- Carries one motor of a racing quadcopter. The same part must serve all four corners, turned over where needed.
- Datum: motor axis, x outward along the arm, y to its left, in mm.
- Motor: up to 28 mm across, M3 screws on 16 x 16 or 16 x 19 mm, with a shaft clip that needs a 7 mm hole.
- Two M3 screws clamp the inner end between flat plates at (-77.8, -8.0) and (-86.2, -15.0). The plates can lie up to 4.2 mm apart.
- The opposite arm meets this one at (-94.4, -23.2), on the frame's centre line, which runs at -47 degrees to x. A cage blocks anything over 7 mm ahead of that point.
- Load: 10 N up at the motor, with at most 1 mm of lift; side blows in crashes.
- A broken arm must slide out sideways.
- 2,000 a year.

Stiffness decides the section. A shank 15 mm wide and 4 mm thick in carbon at 55 GPa lifts 10 x 78³/(3 x 55,000 x 80) = 0.36 mm. At 3 mm thick it is 0.85 mm, with little left for the clamp. The arm is routed from sheet with the fibres along the shank.

Four radial slots at 45 degrees take both motor patterns round a 7.5 mm centre hole. The tip reaches 15.4 mm from the axis, 1.4 mm past the largest motor, and meets an obstacle first.

The two screws are only 11 mm apart and resist side blows poorly alone. So the root bends round to the centre line and ends in a tongue, 5.9 x 5 mm and 1.9 mm thick, with a socket 2.1 mm deep behind it in the other half of the thickness. A turned-over copy fits it, and the pair shares a blow over four screws. The joint pulls apart sideways, so one arm can be changed.

The model, in build123d:

```python
"""Arm."""

import math
from build123d import *

def polar(radius, angle, about=(0, 0)):
    return about[0] + radius * math.cos(math.radians(angle)), about[1] + radius * math.sin(math.radians(angle))


def turned(x, y, angle):
    return polar(y, angle + 90, polar(x, angle))


def both_sides(half):
    """A whole outline from its left half. A round on the centre line stands once."""
    return half + [(x, -y, r) for x, y, r in reversed(half) if y]


ARM_T = 4
RELIEF_R = 1.1  # inside corners, for a 2 mm cutter
M3_CLEAR = 3.2
M3_CLOSE = 3.1  # for the eight screws that set the arms
CAMERA_WIDTH, CAMERA_PLAY = 28, 0.2  # full-size FPV camera, between the cheeks
SPACER_L = 18
CHEEK_Y = (CAMERA_WIDTH + CAMERA_PLAY) / 2
CAGE_T = CHEEK_Y - SPACER_L / 2
CAGE_Y = CHEEK_Y - CAGE_T / 2
INNER_BOLT, OUTER_BOLT = (37, CAGE_Y), (37.6, 22.5)  # at the nose the inner bolt enters the cage's foot
LOBE_R = 6.8
NOSE_X = OUTER_BOLT[0] + LOBE_R
WHEELBASE = 240
MOTOR_AT = polar(WHEELBASE / 2, 45)
ARM_ANGLE = 47
SHANK_HALF = 7.5
MOTOR_HOLE_D = 7.5
MOTOR_SLOT_W, MOTOR_SLOT_FROM, MOTOR_SLOT_TO = M3_CLEAR, 7.8, 9.8  # takes 16 x 19 and 16 x 16 M3 motor bases
FLARE_R, BEND_R = 24, 20
ROOT_X, ROOT_R = 30.5, 0.5
ROOT_MID, ROOT_HALF = (NOSE_X + ROOT_X) / 2, (NOSE_X - ROOT_X) / 2
SOCKET_W, SOCKET_L, SOCKET_DEPTH, SOCKET_LEAD = 6, 5.3, 2.1, 1.2
TONGUE_PLAY, TONGUE_L, TONGUE_R = 0.1, 5, 1.5
TONGUE_W = SOCKET_W - TONGUE_PLAY
BEND_V = -SHANK_HALF - BEND_R
BEND_U = (NOSE_X + BEND_R - MOTOR_AT[0] - turned(0, BEND_V, ARM_ANGLE)[0]) / polar(1, ARM_ANGLE)[0]  # the root's outer edge is flush with the nose


def on_arm(x, y):
    """A place on the frame, as the front left arm has it."""
    return turned(x - MOTOR_AT[0], y - MOTOR_AT[1], -ARM_ANGLE)


def on_root(half):
    """The rounds of the root's end, from one half of them: the origin is the middle of the butt face, +x runs out along the tongue."""
    rounds = both_sides(half)
    return [(*on_arm(ROOT_MID + y, -x), r) for x, y, r in rounds[len(half):] + rounds[:len(half)]]


ROOT_END = on_root([(TONGUE_L - TONGUE_R, TONGUE_W / 2 - TONGUE_R, TONGUE_R), (RELIEF_R, TONGUE_W / 2 + RELIEF_R, -RELIEF_R), (-ROOT_R, ROOT_HALF - ROOT_R, ROOT_R)])
SOCKET_OUTLINE = on_root([  # it runs on over the tongue, and thins that
    (TONGUE_L, SOCKET_W / 2 + SOCKET_LEAD, SOCKET_LEAD), (SOCKET_LEAD, SOCKET_W / 2 + 2 * SOCKET_LEAD, 0), (-SOCKET_LEAD, SOCKET_W / 2, 0),
    (TONGUE_R - SOCKET_L, SOCKET_W / 2 - TONGUE_R, TONGUE_R)])
MOTOR_PAD = [(-7.6, 0, 23), (7.7, 7.5, 6), (-0.2, 14.1, -3.6), (-7.1, 7.8, 5), (-25.5, SHANK_HALF + FLARE_R, -FLARE_R)]
ARM_OUTLINE = [
    *MOTOR_PAD,
    (-70.5, SHANK_HALF - BEND_R, BEND_R),
    *ROOT_END,
    (BEND_U, BEND_V, -BEND_R),
    *both_sides(MOTOR_PAD)[len(MOTOR_PAD):],
]
ARM_HOLES = [on_arm(*INNER_BOLT), on_arm(*OUTER_BOLT)]


def profile(rounds):
    """The sketch inside an outline: its rounds, joined by their common tangents."""
    runs = []
    for (xa, ya, ra), (xb, yb, rb) in zip(rounds, rounds[1:] + rounds[:1]):
        lean = math.asin(round((ra - rb) / math.hypot(xb - xa, yb - ya), 9))
        outward = math.degrees(math.atan2(yb - ya, xb - xa) + lean) - 90
        runs.append((polar(ra, outward, (xa, ya)), polar(rb, outward, (xb, yb)), outward))
    with BuildSketch() as sketch:
        with BuildLine():
            for (_, _, radius), (_, arrive, before), (leave, end, _) in zip(rounds, runs[-1:] + runs, runs):
                if radius:
                    TangentArc(arrive, leave, tangent=polar(1, before + 90))
                if math.dist(leave, end) > 1e-6:
                    Line(leave, end)
        make_face()
    return sketch.sketch


with BuildPart() as arm:
    with BuildSketch():
        add(profile(ARM_OUTLINE))
        with PolarLocations((MOTOR_SLOT_FROM + MOTOR_SLOT_TO) / 2, 4, start_angle=45):
            SlotCenterToCenter(MOTOR_SLOT_TO - MOTOR_SLOT_FROM, MOTOR_SLOT_W, mode=Mode.SUBTRACT)
    extrude(amount=ARM_T)
    with BuildSketch(Plane.XY.offset(ARM_T)):
        add(profile(SOCKET_OUTLINE))
    extrude(amount=-SOCKET_DEPTH, mode=Mode.SUBTRACT)
    Hole(MOTOR_HOLE_D / 2)
    with Locations(*ARM_HOLES):
        Hole(M3_CLOSE / 2)

result = arm.part
```
